Right half of a sander's main handle, which also encloses the column's end, mains wiring and a dust duct. x runs back from the motor's rear face, y up from the column's axis; the joint plane holds both.

- Column: 50 mm round, underside cut at y 3, ends at x 75; 9 mm cross holes at x 13 and 55, y 14.
- Left half: takes six 3.9 mm tapping screws at (19, 31), (76, 31), (13, −63), (68, −58), (180, −1), (207, 25.5). Its lips, 1.1 mm thick, lap 2.5 mm over along the duct's floor.
- Its open slot for a potentiometer bush, 7 mm, at x 71.5, y −27, needs shutting.
- Hose swivel at x 224, y 13: 31 mm neck, 34.6 mm collar, and a 29.4 mm nose that turns in the duct's end wall. Cord guard at y −17, 12 mm neck.
- Motor at y −37 draws cooling air from here. Its brush bridge, rounded to 22 mm across about x 13, stands out through the side, to 38 mm from the joint.
- Soft grip panel from x 100 to 193.
- Hand force 200 N, 29 Nm at the column, shared by both halves.
- 20,000 a year.

Mains parts inside and a hand outside ask for an insulating, stiff and flame-retardant shell: PA6-GF30 V0, moulded with 2.5 mm walls. Everything is drawn along the joint's normal, so a two-plate mould forms it.

The column's seat is 0.06 mm tight on diameter, so the screws squeeze the column. Two tapered pegs enter its cross holes. The front one seats; the rear one is 0.6 mm smaller, so scatter in their pitch can't stop the shell closing.

Ribs form the duct's floor, its end wall and a collar round the column's end. The floor is rebated for the left half's lips, so the seam is lapped and leaks little air.

Four screw heads sink in 8.2 mm wells, inside bosses that reach the outer skin. The two on top of the barrel bear on lugs 4 mm thick, with their heads in the open. A ribbed finger reaches across the joint and shuts the potentiometer's slot. Two slots in the side let in cooling air. The grip area is sunk by 1 mm, so the soft panel ends against a step.

The model, in CadQuery:

```python
"""Right shell."""

import math
import cadquery as cq

WALL, DRAFT = 2.5, 1
CLEAR, BOSS, WELL = 4.3, 8, 8.2  # for 3.9 tapping screws; the well takes the head
COLUMN_D = 50
COLUMN_WALL = 1.8
COLUMN_REAR = 862
WEB_LOW, WEB_TOP = 3, 5  # the web parts the dust passage from the shaft channel
PEG_X, PEG_Y, PEG_D = (800, 842), 14, 9  # cross holes for the handle's pegs
DRIVE_X = 696
MOTOR_Y = -37
HOUSING_BACK = -91
BRUSH_BOSS = 22
HANDLE_X, HANDLE_L, HANDLE_H = DRIVE_X - HOUSING_BACK, 224, 35
BODY_RIM = [(0, -71.5, 1), (93, -65.5, 20), (93, 0, 7), (2, 0, 3)]  # the lobe round the motor's end; a waist parts it from the barrel round the column
BODY_CROWN = [(0, -52, 1), (83, -47, 8), (83, -27, 4), (2, -27, 3)]
BARREL_X, BARREL_R, BARREL_END = 5, 29.5, 76
THROAT = [(BARREL_END, 0, BARREL_R), (84, 0.5, 28.5), (91, 2, 26), (97, 4.5, 22.5), (102, 6, 18.5)]  # x, centre's y, radius: the barrel flows into the grip
GRIP_RIM = [(82, -30, 1), (104, -14, 24), (131, -18, 50), (158, -13, 70), (204, -18, 1), (204, 27.5, 1), (82, 27.5, 1)]
GRIP_CROWN = [(82, -6, 1), (104, 1, 24), (131, 0, 50), (158, 2, 70), (204, 1, 1), (204, 9, 1), (82, 9, 1)]
TAIL_RIM = [(187, -15, 1), (199, -24, 24), (210, -34, 6), (HANDLE_L, -31, 4), (HANDLE_L, 34, 3), (199, 31, 3), (195, 20, 2)]
TAIL_CROWN = [(197, -4, 1), (204, -8, 14), (212, -15, 6), (HANDLE_L, -14, 4), (HANDLE_L, 15, 3), (202, 13, 3), (200, 8, 2)]
GRIP_H, TAIL_H = 20.5, 22.5
PANEL = [(100, 6, 4), (140, 14, 90), (193, 11, 3), (193, 40, 0), (100, 40, 0)]
HANDLE_SCREWS = [(19, 31), (76, 31), (13, -63), (68, -58), (180, -1), (207, 25.5)]
COLLAR_X, DUCT_END, FLOOR_T, LIP_T, LIP_H = 66.5, 216, 2.3, 1.1, 2.5  # the dust duct in the handle
WHEEL, POT_X = (81, -27, 20.5), 71.5
CORD_Y = -17
SWIVEL_Y = 13
CUFF_D = 31
SWIVEL_NOSE = 29.4  # it turns in the duct's end wall and keeps false air out
ROUND = [((1 - math.cos(t)) / (1 - math.cos(1.4)), math.sin(t) / math.sin(1.4)) for t in (0, 0.28, 0.56, 0.84, 1.12, 1.4)]


def tan(angle):
    return math.tan(math.radians(angle))


def rect(x0, y0, x1, y1, r=0):
    return [(x0, y0, r), (x1, y0, r), (x1, y1, r), (x0, y1, r)]


def together(pieces):
    """Several pieces on one stack."""
    stack = cq.Workplane()
    for piece in pieces:
        stack.add(piece)
    return stack


def outline(corners, z=0, inset=0):
    """A polygon of corners (x, y, radius) at height z, drawn in by inset."""
    spots = [cq.Vector(x, y, z) for x, y, _ in corners]
    hand = math.copysign(1, sum(a.cross(b).z for a, b in zip(spots, spots[1:] + spots[:1])))
    ends, edges = [], []
    for k, (spot, (_, _, r)) in enumerate(zip(spots, corners)):
        a, b = (spot - spots[k - 1]).normalized(), (spots[(k + 1) % len(spots)] - spot).normalized()
        turn = math.atan2(a.cross(b).z, a.dot(b)) * hand
        spot = spot + cq.Vector(0, 0, hand).cross(a + b) * (inset / (1 + a.dot(b)))
        run = max(r - math.copysign(1, turn) * inset, 0.3) * math.tan(abs(turn) / 2) if r else 0
        ends.append((spot - a * run, a, spot + b * run, r))
    for k, (start, way, end, r) in enumerate(ends):
        edges.append(cq.Edge.makeLine(ends[k - 1][2], start))
        if r:
            edges.append(cq.Edge.makeTangentArc(start, way, end))
    return cq.Wire.assembleEdges(edges)


def drafted(corners, z0, z1, draft=DRAFT, inset=0):
    """The outline extruded from z0, narrowing toward z1."""
    wires = [outline(corners, z0, inset), outline(corners, z1, inset + abs(z1 - z0) * tan(draft))]
    return cq.Workplane(obj=cq.Solid.makeLoft(wires, True))


def pillow(rim, crown, height, wall=0):
    """Half a housing, lofted from its rim on z = 0 to its crown; with a wall, the room under that wall."""
    rise = [(f, g * (height - wall) - (0.5 if wall > 0 and not g else 0)) for f, g in ROUND]
    wires = [outline([[p + (q - p) * f for p, q in zip(a, b)] for a, b in zip(rim, crown)], z, wall + z * tan(DRAFT)) for f, z in rise]
    return cq.Workplane(obj=cq.Solid.makeLoft(wires))


def rod(d, a, b, draft=0):
    """A round bar from a to b, d across at a."""
    start = cq.Vector(*a)
    run = cq.Vector(*b) - start
    if draft:
        return cq.Workplane(obj=cq.Solid.makeCone(d / 2, d / 2 - run.Length * tan(draft), run.Length, start, run))
    return cq.Workplane(obj=cq.Solid.makeCylinder(d / 2, run.Length, start, run))


def post(d, at, z0, z1, draft=0):
    return rod(d, (*at, z0), (*at, z1), draft)


def rib(x0, y0, x1, y1, z0, z1):
    """A rib that is thinnest at its free edge z0."""
    return drafted(rect(x0, y0, x1, y1), z0, z1, -0.6)


def passage(x, length):
    """The dust passage, from x along the column."""
    r = COLUMN_D / 2 - COLUMN_WALL
    half = math.sqrt(r**2 - WEB_TOP**2)
    return (
        cq.Workplane("YZ", origin=(x, 0, 0))
        .moveTo(WEB_TOP, -half)
        .threePointArc((r, 0), (WEB_TOP, half))
        .close()
        .extrude(length)
        .edges("|X")
        .fillet(2)
    )


def screw_bosses(screws, skin):
    """Bosses up to the skin. Each widens round a well for the head."""
    return [post(WELL + 3.2, at, 0, 40, -0.6).intersect(skin) for at in screws]


def screw_holes(screws):
    return [post(WELL, at, 4, 40, -0.6) for at in screws] + [post(CLEAR, at, 0, 5) for at in screws]


def switch_body(wall=0):
    """Lobe and barrel."""
    circles = [
        cq.Workplane(cq.Plane((x, y, 0), (0, 0, -1), (1, 0, 0))).circle(r - wall).val()
        for x, y, r in [(0, 0, BARREL_R), *THROAT]
    ]
    barrel = (
        cq.Workplane(obj=cq.Solid.makeLoft(circles[:2], True))
        .union(cq.Workplane(obj=cq.Solid.makeLoft(circles[1:])))
        .intersect(drafted(rect(BARREL_X, -60, 120, 60), -0.5 * (wall > 0), 45, DRAFT, wall))
    )
    return pillow(BODY_RIM, BODY_CROWN, HANDLE_H, wall).union(barrel)


def handle_body(wall=0):
    return switch_body(wall).union(together([handle_grip(wall), pillow(TAIL_RIM, TAIL_CROWN, TAIL_H, wall)]))


def handle_grip(wall=0):
    return pillow(GRIP_RIM, GRIP_CROWN, GRIP_H, wall)


def handle_ports():
    """Openings in the rim: column, cooling air, swivel and cord guard."""
    end = COLUMN_REAR - HANDLE_X
    column = rod(COLUMN_D - 0.06, (-30, 0, 0), (end, 0, 0)).intersect(drafted(rect(-40, WEB_LOW, end + 1, 40), -1, 26, 0))  # the screws squeeze it
    return [
        column,
        rod(60, (-30, MOTOR_Y, 0), (8, MOTOR_Y, 0)),
        rod(CUFF_D + 0.4, (HANDLE_L - 4, SWIVEL_Y, 0), (HANDLE_L + 40, SWIVEL_Y, 0)),
        rod(12, (HANDLE_L - 4, CORD_Y, 0), (HANDLE_L + 40, CORD_Y, 0)),
    ]


def handle_notch():
    """Room for the motor housing's brush bridge."""
    return drafted([(-7, MOTOR_Y - 24, 0), (-7, MOTOR_Y + 24, 0), (37.9, MOTOR_Y, BRUSH_BOSS / 2 + 0.7)], 20, 40, -DRAFT)


def handle_windows():
    return [drafted(rect(49, y - 1.7, 76, y + 1.7, 0.6), 22, 40, -DRAFT) for y in (-41, -48)]


def along_floor(x0, x1, low, high):
    """A strip along the dust duct's floor, from low to high over its top face."""
    end = COLUMN_REAR - HANDLE_X
    top = lambda x: WEB_TOP - 0.2 - 6.3 * (x - end) / (DUCT_END - end)
    return [(x, top(x) + y, 0) for x, y in ((x0, low), (x1, low), (x1, high), (x0, high))]


def duct_ribs():
    """The duct's floor and end wall, and the collar that closes round the column's end."""
    end, under_web = COLUMN_REAR - HANDLE_X, WEB_LOW - 2.2
    return [
        drafted(along_floor(end + 1, DUCT_END, -FLOOR_T, 0), 0, HANDLE_H, -0.6),
        rib(DUCT_END - 0.6, -3.6, DUCT_END + 1.2, 40, 0, HANDLE_H),
        rib(COLLAR_X, under_web, COLLAR_X + 1.6, 40, 0, HANDLE_H),
        rib(end + 0.35, under_web, end + 2.2, 40, 0, HANDLE_H),
        rib(COLLAR_X + 0.5, under_web + 0.2, end + 1.7, WEB_LOW - 0.4, 0, HANDLE_H),
    ]


FLOOR_SEAMS = [(78, HANDLE_SCREWS[4][0] - 5), (HANDLE_SCREWS[4][0] + 5, DUCT_END - 2)]


def duct_rebates():
    return [drafted(along_floor(x0 - 0.3, x1 + 0.3, -LIP_T - 0.1, 1), 0, LIP_H + 0.2) for x0, x1 in FLOOR_SEAMS]


def dial_finger():
    """Reaches over the joint and shuts the left half's slot under the potentiometer's bush."""
    _, y, z = WHEEL
    return [
        rib(POT_X + 0.3, y - 3.2, POT_X + 1.7, y + 3.2, 3.6 - z, HANDLE_H - 2),
        rib(POT_X + 1, y - 0.7, POT_X + 5, y + 0.7, 8 - z, HANDLE_H - 2),
    ]


def grip_zone():
    return drafted(PANEL, -0.4, 30, -2).cut(handle_grip(1))


def handle_blank():
    """A handle shell before the recess for its soft panel."""
    skin, end = handle_body(1), COLUMN_REAR - HANDLE_X
    swollen = switch_body(-1.2)
    bands = [swollen.intersect(drafted(rect(x - 4, -30, x + 4, 40, 2), 0, HANDLE_H - 0.5, 2)) for x in (57, 69)]  # bands, which fade into the lobe
    shell = (
        handle_body()
        .union(together(bands))
        .union(together([post(BOSS + 1.5, at, 0, 4, DRAFT) for at in HANDLE_SCREWS[:2]]))
        .cut(handle_body(WALL))
    )
    ribs = [fin.intersect(skin) for fin in duct_ribs()]
    shell = shell.union(together(ribs + screw_bosses(HANDLE_SCREWS, skin)))

    duct = passage(end - 1, 4).intersect(drafted(rect(0, WEB_TOP - 0.2, 99, 40), -1, 26, 0.6))
    nose = rod(SWIVEL_NOSE + 0.4, (214.5, SWIVEL_Y, 0), (220, SWIVEL_Y, 0))
    shell = shell.cut(together([*handle_ports(), duct, nose, handle_notch()]))
    for window in handle_windows():
        shell = shell.cut(window)

    for x, play in zip(PEG_X, (0.15, 0.75)):  # the front peg seats in the column's hole by its taper; the rear one has room for their pitch
        at = (x - HANDLE_X, PEG_Y)
        shell = shell.union(post(PEG_D - play, at, 14.5, 40, -0.6).intersect(skin))
        shell = shell.cut(post(4.5, at, 14, 22, 0.6))

    return (
        shell.union(together(dial_finger()))
        .cut(together(duct_rebates()))
        .cut(together(screw_holes(HANDLE_SCREWS)))
    )


result = handle_blank().cut(grip_zone()).mirror("XY")
```
